The door of a gel imager hangs on two hinges screwed to a front frame of two 1.5 mm steel sheets, and this part, one in each of 600 machines a year, gives the screws their thread behind the sheets. With z up from the bench and y from the centreline, M4 screws come through at y 175, z 47.5, 78.5, 207.5 and 238.5, and reach 8.8 mm behind the frame, whose edge is at y 181. The chamber's steel side wall has its outer face at y 167, with a 1.5 mm bend radius into the frame, and a top flange whose underside is at z 347; the casing's inside is at y 181.9, and a lug of the casing passes below z 37 during assembly. A hand may pull the door against its open stop with 40 N, 366 mm from the hinge pin.

Pulling the open door against its stop is what loads these screws. The moment is 40 x 366 = 14,600 Nmm, or 7,300 Nmm a hinge. Each hinge leaf pries about the frame's edge, only 6 mm from its screws, so the two screws share 7,300/6 = 1,220 N, about 610 N each. Threads in thin sheet would be a poor hold for that.

A mild steel bar 10 mm thick gives each M4 screw 8.8 mm of thread, over twice its diameter. It is sawn from stock, drilled and tapped, then welded to the wall and powder coated with it.

The bar is 12 mm wide, from y 168.5 to 180.5. That clears the wall's bend radius on one side and the casing on the other.

One bar 309 mm long serves both hinges. It starts at z 38, above the lug's path, and ends at the wall's top flange. Welded there too, it spreads the load into the whole wall instead of bending the frame locally.

The part in CadQuery (millimetres):

```python
"""Hinge post. A bar welded behind the left wall's flange. It takes the hinges' screws, and leads the stop's moment into the whole wall and its top flange."""

import cadquery as cq

SIDES = (-1, 1)
M4 = 4
WALL = 3.5
JAMB = 34
LUG_Z = 30
T = 1.5
ROOF = 350
FRAME = JAMB + WALL
CHAMBER_Y = 165.5
DECK_GAP = 1.5
POST = (10, 12)
EAVES = ROOF - DECK_GAP
HINGE_Y = 188
HINGE_Z = (63, 223)
HINGE_SCREW = (-13, 15.5)

POST_HOLES = [(HINGE_Y + HINGE_SCREW[0], z + s * HINGE_SCREW[1]) for z in HINGE_Z for s in SIDES]

post = cq.Workplane("XY", origin=(FRAME + 2 * T, CHAMBER_Y + 2 * T, LUG_Z + 8)).box(
    POST[0], POST[1], EAVES - T - (LUG_Z + 8), centered=False
)
holes = (
    cq.Workplane("YZ", origin=(FRAME + 2 * T, 0, 0))
    .pushPoints(POST_HOLES)
    .circle(M4 / 2)
    .extrude(POST[0])
)

result = post.cut(holes)
```
